- Ground plate of a six-strut positioning hexapod; 30 a year, for a dry laboratory.
- Datum: the plate's centre. Three axes run out from it at -30°, 90° and 210°.
- Six strut feet stand on top, two per axis, centred 242 mm out and 55 mm to each side. Each covers 64 mm across the axis by 44 mm along it, and has a 12 mm pilot 4 mm long, a 4 mm dowel 16.5 mm nearer the centre along the axis, and four M5 screws on a rectangle of 44 mm across the axis by 30 mm along it.
- Each foot pushes or pulls with up to 1,800 N, about 30° from upright.
- A cable clamp, 18 × 164 mm, sits across the 30° direction, 160 mm out, on three M5 screws 76 mm apart.
- A flat bench below takes M8 screws and two 8 mm dowels, drilled to suit the plate.
- An assembly stand 180 mm across must pass up through the middle.
- Keep within a 650 mm circle.

The feet fix the strut geometry, so their seats must agree with each other above all. I cut the base from 30 mm 6061-T6 plate, mill both faces down to 25 mm, and machine all six seats in one set-up with the top face. At 30 a year a casting pattern would not pay.

Load enters only at three pairs of feet, so the outline is three lobes within 580 mm. Between them the edge curves in to 188 mm from the centre. The 200 mm opening passes the stand and still leaves 88 mm of plate at the waist.

Three M8 screws hold each lobe outside its feet. Their counterbores are 9 mm deep, which sinks the heads and leaves 16 mm under them. One bench dowel has a round hole. The other has a slot pointing at it, so an error in their spacing does not matter.

Pilot bores are 6 mm deep for the 4 mm pilots, and M5 threads run 12 mm deep. Six more M5 holes with shallow spot faces lie on a 165 mm radius.

CAD program (CadQuery, mm):

```python
"""Base."""

import math
import cadquery as cq

BASE_D, BASE_T, BASE_CHAMFER = 580, 25, 1.5
BASE_OPENING = 200
FLANK, WAIST, WAIST_R, WAIST_BLEND, LOBE_CORNER = 229, 188, 135, 50, 6
LOBES = (-30, 90, 210)
BOLT_R, BOLT_SPREAD = 274, 20.5
BOLT_HOLE, BOLT_SINK, BOLT_SINK_DEPTH = 9, 14, 9  # for ISO 4762 M8 bench screws
BENCH_PIN, BENCH_SLOT, BENCH_PIN_R, BENCH_PIN_TURN = 8, 18, 271, -3.5  # for ISO 8734 bench pins
TIE_R, TIE_SPREAD, TIE_SPOT, TIE_SPOT_DEPTH = 165, 20, 14, 0.5
WAY_OUT = 30  # the side on which the leads leave
CLAMP_R = 160
CLAMP_PITCH = 76
SEATS = (30, 150, 270)
LEGS = ((30, 1), (150, -1), (150, 1), (270, -1), (270, 1), (30, -1))
FOOT_R, FOOT_HALF, FOOT_SKEW = 242, 55, 18
PRESS = 0.02
FOOT_HEIGHT = 30
FOOT_SCREWS = (44, 30)
FOOT_PILOT = 12
DOWEL_D = 4
DOWEL_OFF = 16.5
FOOT_PILOT_DEPTH, DOWEL_DEPTH, BASE_THREAD_DEPTH = 6, 10, 12  # in the base
PITCH = {2: 0.4, 2.5: 0.45, 3: 0.5, 4: 0.7, 5: 0.8, 6: 1}
LEAD_IN = 0.4


def polar(r, angle):
    return r * math.cos(math.radians(angle)), r * math.sin(math.radians(angle))


def grid(w, h):
    return [(x * w / 2, y * h / 2) for x in (-1, 1) for y in (-1, 1)]


def turned(point, angle):
    x, y = point
    c, s = polar(1, angle)
    return x * c - y * s, x * s + y * c


def tapped_hole(body, points, d, depth):
    """A blind thread at the given points, drilled three pitches deeper."""
    return (
        body.pushPoints(points).hole(d, depth)
        .pushPoints(points).hole(round(d - PITCH[d], 2), depth + 3 * PITCH[d])
    )


def bore(body, points, d, depth, lead_in=LEAD_IN):
    """A fitting bore with its lead-in, at the given points."""
    cone = cq.Solid.makeCone(d / 2, d / 2 + lead_in, lead_in, pnt=cq.Vector(0, 0, -lead_in))
    return (
        body.pushPoints(points).hole(d, depth)
        .pushPoints(points).cutEach(lambda loc: cone.moved(loc), True)
    )


def foot_place(seat, side):
    """The centre of the strut's joint, FOOT_HEIGHT above the plate; x runs along the joint's hinge pin, which lies FOOT_SKEW degrees off square to the axis."""
    return cq.Location((0, 0, 0), (0, 0, 1), seat + 60 * side) * cq.Location(
        (FOOT_R, -side * FOOT_HALF, BASE_T + FOOT_HEIGHT), (0, 0, 1), side * (FOOT_SKEW - 90)
    )


def foot_screws(side):
    return [turned(p, -side * FOOT_SKEW) for p in grid(*FOOT_SCREWS)]


def foot_dowel(side):
    return turned((0, -side * DOWEL_OFF), -side * FOOT_SKEW)


def on_base(points_of):
    return [(foot_place(*leg) * cq.Location((p[0], p[1], 0))).toTuple()[0][:2] for leg in LEGS for p in points_of(leg[1])]


BOLTS = [polar(BOLT_R, lobe + k * BOLT_SPREAD) for lobe in LOBES for k in (-1, 0, 1)]
TIES = [polar(TIE_R, lobe + k * TIE_SPREAD) for lobe in LOBES for k in (-1, 1)]
CLAMP_HOLES = [turned((CLAMP_R, k * CLAMP_PITCH), WAY_OUT) for k in (-1, 0, 1)]
BENCH_SLOT_AT, BENCH_HOLE_AT = [polar(BENCH_PIN_R, lobe + BENCH_PIN_TURN) for lobe in LOBES[:2]]
BENCH_SLOT_WAY = LOBES[0] + BENCH_PIN_TURN + 150  # toward the round hole


def off_axis(edge):
    return math.hypot(edge.Center().x, edge.Center().y)


def base_plate():
    flank = cq.Workplane("XY", origin=(FLANK, 0, 0)).box(BASE_D, BASE_D, BASE_T, centered=(False, True, False))
    waist = cq.Workplane("XY").moveTo(WAIST + WAIST_R, 0).circle(WAIST_R).extrude(BASE_T)
    side = waist.union(flank)
    plate = cq.Workplane("XY").circle(BASE_D / 2).extrude(BASE_T)
    for seat in SEATS:
        plate = plate.cut(side.rotate((0, 0, 0), (0, 0, 1), seat))
    plate = plate.edges("|Z").filter(lambda e: off_axis(e) < BASE_D / 2 - 1).fillet(WAIST_BLEND)
    return plate.edges("|Z").filter(lambda e: off_axis(e) > BASE_D / 2 - 0.01).fillet(LOBE_CORNER)


base = (
    base_plate()
    .faces(">Z").workplane(origin=(0, 0, BASE_T)).hole(BASE_OPENING)
    .faces(">Z").edges().chamfer(BASE_CHAMFER)
    .faces(">Z").workplane(origin=(0, 0, BASE_T))
    .pushPoints(BOLTS).cboreHole(BOLT_HOLE, BOLT_SINK, BOLT_SINK_DEPTH)
    .pushPoints([BENCH_HOLE_AT]).hole(BENCH_PIN)
    .pushPoints(TIES).hole(TIE_SPOT, TIE_SPOT_DEPTH)
)
base = tapped_hole(base, on_base(foot_screws) + CLAMP_HOLES + TIES, 5, BASE_THREAD_DEPTH)
base = bore(base, on_base(lambda side: [(0, 0)]), FOOT_PILOT, FOOT_PILOT_DEPTH)  # pilots of the feet
base = (
    base.pushPoints(on_base(lambda side: [foot_dowel(side)]))  # dowels that clock them
    .hole(DOWEL_D - PRESS, DOWEL_DEPTH)
)
slot = (
    cq.Workplane("XY")
    .pushPoints([BENCH_SLOT_AT])
    .slot2D(BENCH_SLOT, BENCH_PIN, BENCH_SLOT_WAY)
    .extrude(BASE_T)
)

result = base.cut(slot)
```
